We need the top of a micro servo's case. It shuts in the gears, holds the output's upper bearing and end stops, and mounts the servo.

Datum: output axis, x toward the motor, z from the base. The case below ends at z 19, 27.5×13 from x -6.8, with a 1.6 peg at x 18.2 to z 21.6 and lips at y ±5.49. Bracket: face z 19, 4.3 holes 34 apart about x 6.95.

Output: journal 5.17 to z 29.9, shoulder at z 28.2; lug 2 wide, radius 5.25, z 26.7 to 28.2, stopped ±90° from -x. Pins: 1.5 at x 6.6 to z 28.65; 0.8 at (11.7, -2.75) to z 24.2. Gears there end at z 26.7 and 20.5; wheels reach radius 5.25.

Screws 1.4 reach z 22.9 at x -5.1 and 19, y ±4.8. Loads: 90 N on the journal, 0.294 N m on a stop. Damp, 50 °C; 200,000 yearly.

At this volume one ABS moulding can do all three jobs. Walls are 1 mm, which leaves 11 mm inside for 10.5 mm wheels.

Only the output and the long pin stand tall, so the roof is 29.4 mm high there, with a half-round boss over the pin, and drops to 26.3 mm beyond. A collar 0.5 mm high makes the bearing 1.5 mm long. Less its lead-in, 90 N on 5.17 × 1.35 mm is 13 MPa. The bore is 5.23 mm, because both faces are moulded and need 0.06 mm of play.

Two shoulders under the roof stop the lug. They overlap it by 2.05 × 1.25 mm, and 71 N there makes 28 MPa.

The short pin's seat runs down as a half cradle to just above its gear, open on the side where a large wheel passes. The ears are 1.6 mm thick, with slots from the holes to the tips. The screws cut their thread in 1.15 mm pilots.

The model, in CadQuery:

```python
"""Gear cover."""

import math
import cadquery as cq

CASE_W = 13
CASE_X0, CASE_X1 = -6.8, 20.7
CASE_L, CASE_MID = CASE_X1 - CASE_X0, (CASE_X0 + CASE_X1) / 2
Z_DECK = 19
COVER_R = 0.5
EDGE_R = 0.2
INSIDE_R = 0.3
DRAFT = 0.5
WALL = 1
LEAD_IN = 0.3
FIT = 0.05  # margin for picking edges; also taken off the diameter of the pilots' lead-ins
Z_LOW, Z_LOW_END, Z_ROOF = 26.3, 24.2, 29.4
KINK_X, STEP_X = 11.4, 7.1
ROOF_CHAMFER = 0.75
BOSS_X, BOSS_R = 6.8, 4.2
PAD_W, PAD_X, PAD_FOOT_X = 11.8, 18.7, 20
LABEL_L, LABEL_W, LABEL_DEPTH = 7, 11, 0.2
DIMPLE_X, DIMPLE_D, DIMPLE_DEPTH, PIP_D = 13.6, 1.8, 0.25, 0.8
COLLAR_D, COLLAR_H = 8.6, 0.5
EAR_SPAN, EAR_T, EAR_R = 40, 1.6, 0.8
EAR_HOLE_D, EAR_HOLE_PITCH, EAR_SLOT, EAR_SLOT_R = 4.3, 34, 2.2, 0.5
JOURNAL_D, JOURNAL_PLAY = 5.17, 0.06  # both faces of this bearing are moulded
OUTPUT_BORE = JOURNAL_D + JOURNAL_PLAY
STOP_ANGLE, STOP_W, STOP_INNER_R, STOP_GAP = 90, 2, 3.1, 0.25
SCREW_INSET, COVER_POST_R = 1.7, 1.5
PILOT_D = 1.15
PILOT_DEPTH = 4.5
SCREWS = [(x, side * (CASE_W / 2 - SCREW_INSET)) for x in (CASE_X0 + SCREW_INSET, CASE_X1 - SCREW_INSET) for side in (-1, 1)]
Z_FLOOR = 18.2
DECK_T = 1
SEAT_H = 0.2
Z_UNDER = Z_FLOOR - DECK_T
LIP_T = 1.1
PEG_AT = (18.2, 0)
PEG_D = 1.6
PEG_HOLE_DEPTH = 5.4
# Centre distances and face widths of the five meshes, and the tip diameter of the output wheel
CENTRES = [3.4, 5.8, 6.6, 6.6, 6.6]
FACES = [1.1, 0.8, 1.2, 1.9, 3.8]
WHEEL_TIP = 10.2
WHEEL_GAP = 0.2
MIDDLE_X, MOTOR_X = CENTRES[4], 13.7
FIRST_ANGLE = math.acos((CENTRES[1] ** 2 + (MOTOR_X - MIDDLE_X) ** 2 - CENTRES[0] ** 2) / (2 * CENTRES[1] * (MOTOR_X - MIDDLE_X)))
OUTPUT_AT = (0, 0)
MIDDLE_AT = (MIDDLE_X, 0)
FIRST_AT = (MIDDLE_X + CENTRES[1] * math.cos(FIRST_ANGLE), -CENTRES[1] * math.sin(FIRST_ANGLE))
GEAR_H = {k: FACES[k - 1] + WHEEL_GAP + FACES[k] + (WHEEL_GAP if k in (2, 3) else 0) for k in (1, 2, 3, 4)}
Z_GEAR_1 = Z_GEAR_2 = Z_FLOOR + SEAT_H
Z_GEAR_3 = Z_GEAR_2 + FACES[1] + WHEEL_GAP
Z_GEAR_4 = Z_GEAR_2 + GEAR_H[2]
Z_OUTPUT = Z_GEAR_3 + GEAR_H[3]
END_PLAY = 0.2
BORE_PLAY = 0.03
MIDDLE_PIN_D = 1.5
MIDDLE_PIN_L = 13
Z_MIDDLE_PIN = 15.65
FIRST_PIN_D = 0.8
FIRST_PIN_L = 7
Z_FIRST_PIN = Z_UNDER
PIN_BOSS_WALL = 1
PIN_END_GAP = 0.05
CRADLE_LAND_D = 2.2
CRADLE_LAND_H = 0.4
LUG_W = 2


def level(z):
    return cq.Workplane("XY", origin=(0, 0, z))


def lean(z):
    """How far the drafted walls stand inside their size at the deck."""
    return (z - Z_DECK) * math.tan(math.radians(DRAFT))


def case_plan(z, radius, inset=0):
    """The outline of the case at height z."""
    inset += lean(z)
    return (
        cq.Sketch()
        .push([(CASE_MID, 0)])
        .rect(CASE_L - 2 * inset, CASE_W - 2 * inset)
        .reset()
        .vertices()
        .fillet(radius - lean(z))
        .reset()
    )


def prism(points, width):
    """A side view in x and z, extruded to a width centred on y = 0."""
    return cq.Workplane("XZ", origin=(0, width / 2, 0)).polyline(points).close().extrude(width)


def cylinder(at, z, r, height):
    return level(z).center(*at).circle(r).extrude(height)


def cone(at, z, r1, r2, height):
    return cq.Workplane(obj=cq.Solid.makeCone(r1, r2, height, cq.Vector(*at, z)))


def room(mouth_z, end_z, wall, post_r):
    """The drafted room inside the walls, open at mouth_z, between four screw posts that fill the corners."""
    depth = end_z - mouth_z
    hollow = (
        level(mouth_z)
        .placeSketch(case_plan(mouth_z, COVER_R, wall))
        .extrude(depth, taper=DRAFT)
        .edges(">Z")
        .fillet(INSIDE_R)
    )
    for at in SCREWS:
        hollow = hollow.cut(cone(at, mouth_z, post_r, post_r + depth * math.tan(math.radians(DRAFT)), depth))
    return hollow


def mouth(at, z, d, size=LEAD_IN):
    """The cone that cuts a lead-in at a hole's mouth, which lies at height z and opens down."""
    return cone(at, z, d / 2 + size, d / 2, size)


def half_ring(z, outer_r, inner_r, height):
    """Half a ring around the first pin, on the side away from the middle pin."""
    plane = cq.Plane(origin=(*FIRST_AT, z), xDir=(math.cos(FIRST_ANGLE), -math.sin(FIRST_ANGLE), 0), normal=(0, 0, 1))
    return (
        cq.Workplane(plane)
        .moveTo(0, -outer_r)
        .threePointArc((outer_r, 0), (0, outer_r))
        .lineTo(0, inner_r)
        .threePointArc((inner_r, 0), (0, -inner_r))
        .close()
        .extrude(height)
    )


ceiling, low_ceiling = Z_ROOF - WALL, Z_LOW - LABEL_DEPTH - WALL
cover = level(Z_DECK).placeSketch(case_plan(Z_DECK, COVER_R)).extrude(Z_LOW - Z_DECK, taper=DRAFT)

# Tall roof over the last mesh, with the half-round boss over the middle pin
tall_plan = (
    case_plan(Z_LOW, COVER_R)
    .push([(STEP_X + CASE_L / 2, 0)])
    .rect(CASE_L, 2 * CASE_W, mode="s")
    .reset()
    .push([(BOSS_X, 0)])
    .circle(BOSS_R)
    .reset()
    .clean()
)
cover = cover.union(level(Z_LOW).placeSketch(tall_plan).extrude(Z_ROOF - Z_LOW, taper=DRAFT))

z_chamfer = Z_ROOF - ROOF_CHAMFER
roof_l = STEP_X - CASE_X0 - 2 * lean(z_chamfer) + lean(Z_LOW)
radius = BOSS_R - lean(z_chamfer) + lean(Z_LOW)
envelope = (
    level(Z_DECK)
    .center(CASE_MID, 0)
    .rect(4 * CASE_L, 2 * CASE_W)
    .extrude(z_chamfer - Z_DECK)
    .union(
        level(z_chamfer)
        .center(CASE_X0 + lean(z_chamfer) + roof_l / 2, 0)
        .rect(roof_l, CASE_W - 2 * lean(z_chamfer))
        .extrude(ROOF_CHAMFER, taper=45)
    )
    .union(cone((BOSS_X, 0), z_chamfer, radius, radius - ROOF_CHAMFER, ROOF_CHAMFER))
)
cover = cover.intersect(envelope).edges(">Z").fillet(2 * EDGE_R)

# Sloping shoulders, and the level pad between them
cover = cover.cut(prism([(KINK_X, Z_LOW), (CASE_X1, Z_LOW_END), (CASE_X1, Z_LOW)], 2 * CASE_W))
cover = (
    cover.edges()
    .filter(lambda e: e.Center().x > STEP_X + FIT and Z_LOW_END - FIT < e.Center().z < Z_LOW + FIT)
    .filter(lambda e: abs(e.Center().y) > PAD_W / 2 or e.Center().x > PAD_FOOT_X)
    .fillet(EDGE_R)
)
cover = (
    cover.edges()
    .filter(lambda e: abs(e.Center().x - STEP_X) < FIT and abs(e.Center().y) > PAD_W / 2 and e.Center().z > Z_LOW + FIT)
    .fillet(EDGE_R)
)
foot = (PAD_FOOT_X + (PAD_FOOT_X - PAD_X) / 4, Z_LOW_END - (Z_LOW - Z_LOW_END) / 4)
pad = (
    prism([(KINK_X - WALL, Z_LOW), (KINK_X - WALL, foot[1]), foot, (PAD_X, Z_LOW)], PAD_W)
    .edges(cq.selectors.NearestToPointSelector((PAD_X, 0, Z_LOW)))
    .fillet(2 * EDGE_R)
)
pad = (
    pad.edges()
    .filter(lambda e: abs(e.Center().y) > WALL and e.Center().z > Z_LOW_END and e.Center().x > KINK_X)
    .fillet(EDGE_R)
)
cover = cover.union(pad)

# Ears
ear_plan = cq.Sketch().push([(CASE_MID, 0)]).rect(EAR_SPAN, CASE_W).reset().vertices().fillet(EAR_R).reset()
ears = level(Z_DECK).placeSketch(ear_plan).extrude(EAR_T, taper=DRAFT).edges(">Z").fillet(EDGE_R)
for side in (-1, 1):
    hole_x = CASE_MID + side * EAR_HOLE_PITCH / 2
    keyhole = (
        cylinder((hole_x, 0), Z_DECK, EAR_HOLE_D / 2, EAR_T)
        .union(level(Z_DECK).center(hole_x + side * EAR_HOLE_D / 2, 0).rect(EAR_HOLE_D, EAR_SLOT).extrude(EAR_T))
        .edges("|Z")
        .filter(lambda e: abs(e.Center().y) > FIT and abs(e.Center().x - CASE_MID) < EAR_SPAN / 2)
        .fillet(EAR_SLOT_R)
    )
    ears = ears.cut(keyhole)
cover = cover.union(ears)

# Label recess, ringed dimple and collar
label = (
    level(Z_LOW - LABEL_DEPTH)
    .center(KINK_X + LABEL_L / 2, 0)
    .rect(LABEL_L, LABEL_W)
    .extrude(LABEL_DEPTH)
    .edges("|Z")
    .fillet(EDGE_R)
)
z_dimple = Z_LOW - LABEL_DEPTH - DIMPLE_DEPTH
cover = (
    cover.cut(label)
    .cut(cone((DIMPLE_X, 0), z_dimple, DIMPLE_D / 2 - DIMPLE_DEPTH, DIMPLE_D / 2, DIMPLE_DEPTH))
    .union(cone((DIMPLE_X, 0), z_dimple, PIP_D / 2, PIP_D / 2 - DIMPLE_DEPTH / 2, DIMPLE_DEPTH))
    .union(cylinder((0, 0), Z_ROOF, COLLAR_D / 2, COLLAR_H))
    .edges(">Z")
    .fillet(EDGE_R)
)

# Gear room, one wall inside the roofs
under_roofs = (
    prism(
        [
            (CASE_X0, Z_DECK),
            (CASE_X1, Z_DECK),
            (CASE_X1, Z_LOW_END - WALL),
            (KINK_X, low_ceiling),
            (STEP_X - WALL, low_ceiling),
            (STEP_X - WALL, ceiling),
            (CASE_X0, ceiling),
        ],
        2 * CASE_W,
    )
    .union(
        prism(
            [
                (KINK_X, Z_DECK),
                (PAD_FOOT_X - WALL, Z_DECK),
                (PAD_FOOT_X - WALL, Z_LOW_END - WALL / 2),
                (PAD_X - WALL / 2, low_ceiling),
                (KINK_X, low_ceiling),
            ],
            PAD_W - 2 * WALL,
        )
    )
    .union(level(low_ceiling).center(BOSS_X, 0).circle(BOSS_R - WALL).extrude(ceiling - low_ceiling, taper=DRAFT))
)
# Boss on the end wall for the case's peg
peg_boss_w = PEG_D + 2 * LIP_T
peg_boss = (
    level(ceiling)
    .center(CASE_X1, 0)
    .slot2D(2 * (CASE_X1 - PEG_AT[0]) + peg_boss_w, peg_boss_w)
    .extrude(Z_DECK - ceiling, taper=DRAFT)
)
inside = room(Z_DECK, ceiling, WALL, COVER_POST_R).intersect(under_roofs).cut(peg_boss)
cover = (
    cover.cut(inside)
    .cut(cylinder(PEG_AT, Z_DECK, (PEG_D + BORE_PLAY) / 2, PEG_HOLE_DEPTH))
    .cut(mouth(PEG_AT, Z_DECK, PEG_D + BORE_PLAY))
)

# Seats of the two pins; the first runs on down as a half cradle that keeps gear 1 in place
middle_seat, first_seat = Z_GEAR_4 + GEAR_H[4] + END_PLAY, Z_GEAR_4 + FACES[3] + END_PLAY + WHEEL_GAP
cover = cover.union(cylinder(MIDDLE_AT, middle_seat, MIDDLE_PIN_D / 2 + PIN_BOSS_WALL, ceiling - middle_seat))
# The middle seat's end is cut back from the teeth of the output gear
cover = cover.cut(cylinder(OUTPUT_AT, middle_seat, WHEEL_TIP / 2 + WHEEL_GAP, WHEEL_GAP))
cradle_r = FIRST_PIN_D / 2 + LEAD_IN
z_land = Z_GEAR_1 + GEAR_H[1] + END_PLAY
cover = (
    cover.union(cylinder(FIRST_AT, first_seat, cradle_r + PIN_BOSS_WALL, low_ceiling - first_seat))
    .union(half_ring(z_land + CRADLE_LAND_H, cradle_r + PIN_BOSS_WALL, cradle_r, first_seat - z_land - CRADLE_LAND_H))
    .union(half_ring(z_land, CRADLE_LAND_D / 2, cradle_r, CRADLE_LAND_H))
)
for at, d, seat, top in (
    (MIDDLE_AT, MIDDLE_PIN_D, middle_seat, Z_MIDDLE_PIN + MIDDLE_PIN_L),
    (FIRST_AT, FIRST_PIN_D, first_seat, Z_FIRST_PIN + FIRST_PIN_L),
):
    cover = cover.cut(cylinder(at, seat, d / 2, top + PIN_END_GAP - seat)).cut(mouth(at, seat, d))

# Stop shoulders for the lug of the output gear
z_stop = Z_OUTPUT + FACES[4] + STOP_GAP
for side in (-1, 1):
    cover = cover.union(
        level(z_stop)
        .transformed(rotate=(0, 0, 180 - side * STOP_ANGLE))
        .center((STOP_INNER_R + CASE_W / 2 - WALL / 2) / 2, -side * (LUG_W + STOP_W) / 2)
        .rect(CASE_W / 2 - WALL / 2 - STOP_INNER_R, STOP_W)
        .extrude(ceiling - z_stop)
    )

# Output bearing and screw pilots
cover = cover.cut(cylinder(OUTPUT_AT, ceiling, OUTPUT_BORE / 2, WALL + COLLAR_H)).cut(
    mouth(OUTPUT_AT, ceiling, OUTPUT_BORE, LEAD_IN / 2)
)
for x, y in SCREWS:
    top = ceiling - ROOF_CHAMFER if x < STEP_X else Z_DECK + PILOT_DEPTH
    cover = cover.cut(cone((x, y), Z_DECK, PILOT_D / 2, PILOT_D / 2 - lean(top), top - Z_DECK)).cut(
        mouth((x, y), Z_DECK, PILOT_D - FIT)
    )

result = cover
```
